While the user opens the hand between squeezes, this pawl must stop a cutter's toothed blade from springing back anticlockwise.

Datum: the pawl's pin, a 7.95 mm journal. The blade's pivot is at (-66.3, 11.5). Its rim has a 60 mm radius and saw teeth at 2.8° pitch, with flanks leaning 18° from the radius and gullets of 0.8 mm radius. Engage it near -26° about the blade's pivot. Load: up to 7 kN.

The pawl works in a gap 5.8 mm high. A coil spring, 3.3 mm inside and giving 11 to 15 N, pushes it into mesh from an 8.4 mm round spacer at (9.7, -15.8). To release it, a 1.5 mm lever just below the gap's floor pushes sideways at about (4.9, -8.2). Greased; 10,000 a year.

The pawl works as a short strut, 17 to 20 mm from teeth to pin. Two teeth share the 7 kN. Their flanks' normals pass one on each side of the pin, within about 4°, so friction keeps the pawl in under load. It also bars the release: at 7 kN and a friction of 0.1, lifting takes about 13 N·m, or 1.3 kN on a peg 9.5 mm from the pin. So the user first squeezes the handle until it carries the blade; then only the spring resists, with about 20 N at the peg. The noses have a 0.75 mm radius, to seat in the 0.8 mm gullets.

The hub's radius is 6.5 mm: 2.5 mm of wall round the 8 mm bore, and 0.8 mm clear of the rim.

The spring needs a guide and the lever needs something to push. A 3 mm stem, 6 mm long, and a 3 mm peg, 1.5 mm long on the underside, are part of the piece. That favours metal injection moulding in 42CrMo4 over milling and fitting pins. The pawl is hardened to 52 HRC and only its bore is ground. At 5.6 mm thick it has 0.2 mm of freedom in the gap.

The part in FreeCAD (millimetres):

```python
"""Holding pawl."""

from math import atan2, cos, degrees, radians, sin, tan

import FreeCAD as App
import Part
from FreeCAD import Vector

PLATE = 5.6  # the pawl's thickness, as sintered
SHEET = 1.5
CONE = 0.6
FRONT_PIN = (66.3, -11.5)
PIN_D = 8
COVER_BOLT = (76, -27.3)
RIM = 60
APEX = 58.1
PITCH = 2.8
LEAN = 0.6
NOTCH, NOTCH_R, NOSE_R = 60.6, 0.3, 0.75  # the pawls' teeth
HOLD_MESH, HOLD_REST, HOLD_HUB = -26, -0.7, 6.5
HOLD_BODY = [(-5.5, -1, 0), (5.5, -2, 0), (8.3, -9, 2), (4, -11.3, 2), (1.5, -7.3, 2), (-3.6, -8.3, 1), (-5.7, -17.4, 1), (-10.3, -17.4, 1)]
HOLD_SEAT, HOLD_STEM = (-4.6, -12.4), (3, 6)
HOLD_PEG, PEG_D = (5, -8.1), 3  # on its underside, for the release lever


def radial(radius, angle, centre=(0, 0)):
    return centre[0] + radius * cos(radians(angle)), centre[1] + radius * sin(radians(angle))


def outline(corners):
    """A closed wire from corners with their radii."""
    points = [Vector(x, y, 0) for x, y, _ in corners]
    ends = []
    arcs = []
    for i, (point, corner) in enumerate(zip(points, corners)):
        r = corner[2]
        if not r:
            ends.append((point, point))
            arcs.append(None)
            continue
        back = (points[i - 1] - point).normalize()
        ahead = (points[(i + 1) % len(points)] - point).normalize()
        half = back.getAngle(ahead) / 2
        start = point + back * (r / tan(half))
        middle = point + (back + ahead).normalize() * (r / sin(half) - r)
        end = point + ahead * (r / tan(half))
        ends.append((start, end))
        arcs.append(Part.Arc(start, middle, end).toShape())
    edges = []
    for i, arc in enumerate(arcs):
        if arc:
            edges.append(arc)
        edges.append(Part.LineSegment(ends[i][1], ends[(i + 1) % len(ends)][0]).toShape())
    return Part.Wire(edges)


def fanned(corners, start, centre=(0, 0)):
    """Corners from (distance, angle, radius)."""
    return [(*radial(d, start + angle, centre), r) for d, angle, r in corners]


def pawl_teeth(mesh, centre):
    """Two teeth, with the rim's flanks and steeper backs."""
    lean = LEAN * (NOTCH - APEX) / (RIM - APEX)
    return fanned([(NOTCH, -lean, 0), (APEX, 0, NOSE_R), (NOTCH, PITCH - lean, NOTCH_R), (APEX, PITCH, NOSE_R),
                  (NOTCH, 2 * PITCH - lean, 2 * NOTCH_R)], mesh, centre)


HOLDING_PAWL = pawl_teeth(HOLD_MESH, (-FRONT_PIN[0], -FRONT_PIN[1])) + HOLD_BODY
HOLD_PLACE = App.Placement(Vector(*FRONT_PIN, 0), App.Rotation(Vector(0, 0, 1), HOLD_REST))
PAWL_SEAT = HOLD_PLACE.multVec(Vector(*HOLD_SEAT, 0))
PAWL_ENDS = (PAWL_SEAT, COVER_BOLT)


def heading(ends):
    return degrees(atan2(ends[1][1] - ends[0][1], ends[1][0] - ends[0][0]))


def stem(seat, turn, d, long):
    """The pin on a pawl that guides its spring."""
    origin = Vector(*seat, PLATE / 2)
    axis = Vector(*radial(1, turn), 0)
    pin = Part.makeCylinder(d / 2, long + 1 - CONE, origin - axis, axis)
    tip = Part.makeCone(d / 2, d / 2 - CONE, CONE, origin + axis * (long - CONE), axis)
    return pin.fuse(tip)


bore = PIN_D

pawl = Part.Face(outline(HOLDING_PAWL)).extrude(Vector(0, 0, PLATE))
pawl = pawl.fuse(Part.makeCylinder(HOLD_HUB, PLATE))
pawl = pawl.cut(Part.makeCylinder(bore / 2, PLATE))
pawl = pawl.fuse(stem(HOLD_SEAT, heading(PAWL_ENDS) - HOLD_REST, *HOLD_STEM))
pawl = pawl.fuse(Part.makeCylinder(PEG_D / 2, SHEET, Vector(*HOLD_PEG, -SHEET)))

result = pawl.removeSplitter()
Part.show(result)
```
